A toothed belt, 15 mm wide, runs on a small motor pulley and must not wander off its outer end. It also has to slide on sideways with both pulleys already in mesh, so nothing fixed may stand in its way there. Design what closes that end afterwards.

Datum: the end of the 12 mm motor shaft, with which the pulley is flush. The shaft has an M4 centre hole. The belt's back runs at a radius of 15.5 mm. A fixed cover plate stands 1.5 mm beyond the shaft's end, with an 11 mm hole on the shaft's axis. Walls leave a radius of 17.5 mm. Only light side thrust from the belt acts on it. 120 a year, for dry outdoor use.

The part has to come off for each belt change, so it is a loose disc held by one M4 screw in the shaft's end. The screw's head stands in the cover plate's 11 mm hole.

Only 1.5 mm is free in front of the shaft. A disc 1 mm thick leaves 0.5 mm to the fixed plate, which is enough for a part that turns with the shaft. Its diameter is 31 mm, level with the belt's back, so the belt's whole edge meets it while the walls stay 2 mm away. The bore is 4.5 mm, a clearance hole for the screw.

Side thrust is light, so 6061-T6 sheet will do, cut by laser. The disc is then tumbled, because a sharp rim would chafe the belt.

The model, in CadQuery:

```python
"""Pulley flange. Screwed to the shaft's end once the belt is on"""

import cadquery as cq

PULLEY_FLANGE_D = 31
PULLEY_FLANGE_T = (0.8, 1)
CLEARANCE = {3: 3.4, 4: 4.5, 5: 5.5, 6: 6.6}
inside = CLEARANCE[4]
outside = PULLEY_FLANGE_D
height = PULLEY_FLANGE_T[1]

result = (
    cq.Workplane("XY")
    .circle(outside / 2)
    .circle(inside / 2)
    .extrude(height)
)
```
